One of these forms each end of the piston in a slotted 40 mm air cylinder. Measure x from its shoulder on the central yoke; the nose must lie at x 66. It plugs 16 mm into the yoke's 14 mm socket and is held by a 4 mm pin at x -8. Thrust is 1,043 N, and 1,558 at proof.

A steel band, 14 mm wide, passes over it, rising from 12.3 mm above the axis at the shoulder to 18.3 at x 43.4. There it meets its seat in the bore, nearly flat, 15 wide and 18.5 above the axis; the lip seal follows this flat. At the shoulder the band comes out of a tunnel in the yoke, 17.4 wide with its floor at height 10.6. A plastic guide plugs the tunnel and reaches 14 mm forward over the band, 14 wide, to hold it down; the shoulder must shut the guide in. A ramp under the band needs a seat at height 13, from x 22 to 39.5 and 12 wide. Forward of that come a guide ring 11.7 wide, a lip seal 6.1 wide and, at one side, an 8 x 3 switch magnet. From the nose a 12.2 mm cushion tube enters by 36.5 mm through a 12 x 18 x 4.8 seal. A rubber bumper, 34 across, meets the nose. Yearly number: 2,400.

Most of it is round, so it is turned from 6061-T6 bar, milled for the band and anodised. The shoulder takes the thrust straight into the yoke; the 13.95 mm stud keeps the piston end in line.

The band's channel is 16 mm wide, 1 mm clear at each side, so the piston can roll a little. Its floor follows the band's rise and ends 0.6 mm under it. The ramp gets a round-cornered pocket.

The land is 39 mm in diameter, 0.5 clear of the bore all round. The ring's groove, x 41 to 53, has a flat at height 15.5 on which the ring's ends can hook. The seal's groove follows at x 56, and the magnet sits under the ring.

The cushion pocket is 13 mm wide and 39 deep, so the tube stops 2.5 mm short of its full-width end. A vent 3 wide and 2 deep crosses the nose, and lets air reach the whole face when the piston leaves the bumper.

The model, in CadQuery:

```python
"""Piston end."""

import math
import cadquery as cq

BORE = 40
DEAD = 150  # the cylinder's end face to the yoke's centre at the end of the stroke
EDGE_R = 0.5
CAP_L = 26
SPIGOT_L = 9
SEAT_W = 15
BAND_T, BAND_R = 0.2, 80
INNER_DIP = 6
SEAT = math.sqrt((BORE / 2) ** 2 - (SEAT_W / 2) ** 2)  # over the bore's axis
UNDER = SEAT - BAND_T  # the inner band's underside
FLAT = BORE / 2 - SEAT  # what the seat takes off the round bore; the seals keep their full squeeze beside the band's edges
FLANGE_T = 2
BUMPER_T = 3
YOKE_L = 88
INNER_TUNNEL = (17.4, 3.2)
PIN_X = 8
PIN_D = 4
LINER_T = 1.2
LINER_PLAY = 0.1
BAND_PLAY = 0.05
RAMP_X = (22, 39.5)
RAMP_W = 12
RAMP_R = 3.2
RAMP_FLOOR = 13
END_L = DEAD - CAP_L - SPIGOT_L - FLANGE_T - BUMPER_T - YOKE_L / 2
CHANNEL_W = 16  # its walls stay clear of the inner band's edges and seat when the piston rolls in its play
CHANNEL_PLAY, CHANNEL_STEP = 0.6, 0.2  # the inner band's channel starts just under the floor of the yoke's tunnel
PISTON_D, WAIST_D, WAIST_L, CONE_L, NOSE_D = 39, 32, 16, 34, 36
STUD_D, STUD_L = 13.95, 16
BEARING_X, BEARING_W, BEARING_ROOT, BEARING_FLAT = 41, 12, 36.8, 15.5
SEAL_X = 56
SEAL_GROOVE_W = 6.5
SEAL_ROOT = 30
POCKET_D, POCKET_L, MOUTH_D, MOUTH_L = 13, 39, 14, 3.5
VENT_W, VENT_DEPTH = 3, 2  # leads the air past the bumper to the whole face when the stroke starts
CUSHION_D = 18
CUSHION_W = 4.8
MAGNET_D = 8
MAGNET_FLOOR = 14.5


def tan(degrees):
    return math.tan(math.radians(degrees))


def swing(rise):
    """Length of the two arcs that take a band up or down by rise."""
    return 2 * BAND_R * math.sin(math.acos(1 - abs(rise) / (2 * BAND_R)))


def drill_point(diameter, angle=140):
    return diameter / 2 / tan(angle / 2)


SHOE = SEAT - INNER_DIP + BAND_PLAY  # where the guides hold the inner band down
INNER_ROOF = SHOE + LINER_T + LINER_PLAY / 2
INNER_FLOOR = INNER_ROOF - INNER_TUNNEL[1]


def channel_points():
    """Foot, turning point and crest of the inner band's channel in a piston end."""
    run, foot, crest = swing(INNER_DIP), INNER_FLOOR - CHANNEL_STEP, UNDER - CHANNEL_PLAY
    return (0, foot), (run / 2, (foot + crest) / 2), (run, crest)


def piston_profile():
    """(x, radius) from the stud to the nose."""
    stud, waist, land, nose = STUD_D / 2, WAIST_D / 2, PISTON_D / 2, NOSE_D / 2
    return [(-STUD_L, stud - 1), (-STUD_L + 1, stud), (0, stud), (0, waist), (WAIST_L, waist), (CONE_L, land), (BEARING_X, land), (BEARING_X, BEARING_ROOT / 2),
            (BEARING_X + BEARING_W, BEARING_ROOT / 2), (BEARING_X + BEARING_W, land), (SEAL_X, land), (SEAL_X, SEAL_ROOT / 2), (SEAL_X + SEAL_GROOVE_W, SEAL_ROOT / 2),
            (SEAL_X + SEAL_GROOVE_W, nose), (END_L - 1, nose), (END_L, nose - 1)]


foot, middle, crest = channel_points()
groove, floor = END_L - MOUTH_L - CUSHION_W, END_L - POCKET_L
pocket = [(END_L, MOUTH_D / 2 + EDGE_R), (END_L - EDGE_R, MOUTH_D / 2), (END_L - MOUTH_L, MOUTH_D / 2), (END_L - MOUTH_L, CUSHION_D / 2), (groove, CUSHION_D / 2),
          (groove, POCKET_D / 2), (floor, POCKET_D / 2), (floor - drill_point(POCKET_D), 0)]

end = (
    cq.Workplane("XZ")
    .polyline([(-STUD_L, 0), *piston_profile(), *pocket])
    .close()
    .revolve(360, (0, 0, 0), (1, 0, 0))
)

# the channel runs in level over the stud, then swings up to the crest
channel = (
    cq.Workplane("XZ")
    .moveTo(-1, foot[1])
    .lineTo(*foot)
    .tangentArcPoint(middle, relative=False)
    .tangentArcPoint(crest, relative=False)
    .lineTo(END_L, crest[1])
    .lineTo(END_L, BORE)
    .lineTo(-1, BORE)
    .close()
    .extrude(CHANNEL_W / 2, both=True)
)
ramp = (
    cq.Workplane("XY", origin=(sum(RAMP_X) / 2, 0, RAMP_FLOOR))
    .rect(RAMP_X[1] - RAMP_X[0], RAMP_W)
    .extrude(BORE / 2)
    .edges("|Z")
    .fillet(RAMP_R)
)
end = end.cut(channel).cut(ramp)

# keeps the ring's gap under the band
bearing_flat = cq.Workplane("XY", origin=(BEARING_X + BEARING_W / 2, 0, BEARING_FLAT)).box(
    BEARING_W, BORE, BORE / 2, centered=(True, True, False)
)
# evens out the seal's squeeze
seal_flat = cq.Workplane("XY", origin=(SEAL_X + SEAL_GROOVE_W / 2, 0, SEAL_ROOT / 2 - FLAT)).box(
    SEAL_GROOVE_W, BORE, BORE / 2, centered=(True, True, False)
)
pin = cq.Workplane("XZ", origin=(-PIN_X, 0, 0)).circle(PIN_D / 2).extrude(BORE / 2, both=True)
end = end.cut(bearing_flat).cut(seal_flat).cut(pin)

magnet = (
    cq.Workplane("XZ", origin=(BEARING_X + BEARING_W / 2, -MAGNET_FLOOR, 0))
    .circle(MAGNET_D / 2 + 0.05)
    .extrude(BORE / 2)
)
vent = cq.Workplane("XY", origin=(END_L, 0, 0)).box(2 * VENT_DEPTH, VENT_W, BORE)

result = end.cut(magnet).cut(vent)
```
